The touchscreen of a grill stands at the side on a swinging support. This job is the level lower member, under the machine's base.

All lengths are from the upright swivel axis, outward positive.

- At 0: a bearing sleeve 29.9 across and 38.1 long, to be welded in.
- At −67: an upright stop pin of 12, which ends the swing.
- At 278, on the centre line: a square riser of 38.1 mm begins and climbs outward at 42°.
- At 42, on the rear side: two 4 mm cables enter through a grommet for a hole of 14, and run on inside into the riser.

Between the plate below and the frame above there are 42 mm, of which the friction washers take 4.

Console and riser weigh about 6 kg, 450 out. Somebody may also lean on the screen, 650 out, with 200 N. The floor below is washed daily; 150 are needed a year.

The cables want a hollow member, the riser is a 38.1 mm square tube, and the gap leaves 38 mm. So the arm is the same section, stainless 304 with 2 mm walls, sawn to length and drilled in a jig.

It is 358 mm long on its centre line, 80 of them behind the swivel, so the stop pin's hole of 12.2 keeps metal round it. The outer end is mitred at 21°, half of the riser's 42°, so the two cut faces match and the cables pass the corner inside.

The sleeve's hole of 30 mm takes most of the upper and lower walls, which makes this the weakest section. The two side walls alone have 2 × 2 × 38.1² / 6 = 968 mm³. A lean of 200 N at 650 mm and the console's own weight give 157 N·m and 162 MPa, below the 210 MPa at yield, and the welded sleeve helps. A hole of 14 mm in the rear wall takes the grommet.

The model, in FreeCAD:

```python
"""Console arm. x runs outward on the centre line from the inner end, so the swivel axis stands at x = 80; +y is the rear side, and z points up."""

import math
import FreeCAD as App
import Part
from FreeCAD import Vector


def tan(degrees):
    return math.tan(math.radians(degrees))


TUBE = 38.1
LIGHT_WALL = 2
CONSOLE_ARM_Z = 30
CONSOLE_TAIL = 80
CONSOLE_ELBOW = 278
CONSOLE_SLOPE = 42
SWIVEL_STOP = 67
SWIVEL_D = 25
STOP_PIN_D = 12
CONSOLE_GROMMET = Vector(42, TUBE / 2, CONSOLE_ARM_Z)


def bar(wide, high, radius, start, end):
    """A bar along x, centred on the x axis, with its long edges rounded."""
    box = Part.makeBox(end - start, wide, high, Vector(start, -wide / 2, -high / 2))
    long_edges = [e for e in box.Edges if e.BoundBox.XLength > (end - start) / 2]
    return box.makeFillet(radius, long_edges)


def tube(wide, high, wall, long, start=0.0, end=0.0):
    """Box tube along x from the origin, high in z; start and end lean its cuts toward +x at the top."""
    outer = bar(wide, high, wall + 1, -high, long + high)
    inner = bar(wide - 2 * wall, high - 2 * wall, 1, -high, long + high)
    corners = [(-high * tan(start), -high), (long - high * tan(end), -high), (long + high * tan(end), high), (high * tan(start), high)]
    points = [Vector(x, -wide, z) for x, z in corners]
    span = Part.Face(Part.makePolygon(points + points[:1])).extrude(Vector(0, 2 * wide, 0))
    return outer.cut(inner).common(span)


arm = tube(TUBE, TUBE, LIGHT_WALL, CONSOLE_TAIL + CONSOLE_ELBOW, 0, -CONSOLE_SLOPE / 2)
arm = arm.cut(Part.makeCylinder((SWIVEL_D + 5) / 2, 2 * TUBE, Vector(CONSOLE_TAIL, 0, -TUBE)))
arm = arm.cut(Part.makeCylinder((STOP_PIN_D + 0.2) / 2, 2 * TUBE, Vector(CONSOLE_TAIL - SWIVEL_STOP, 0, -TUBE)))
grommet = CONSOLE_GROMMET - Vector(-CONSOLE_TAIL, 0, CONSOLE_ARM_Z)
arm = arm.cut(Part.makeCylinder(14 / 2, 4, grommet, Vector(0, -1, 0)))

result = arm.removeSplitter()
Part.show(result)
```
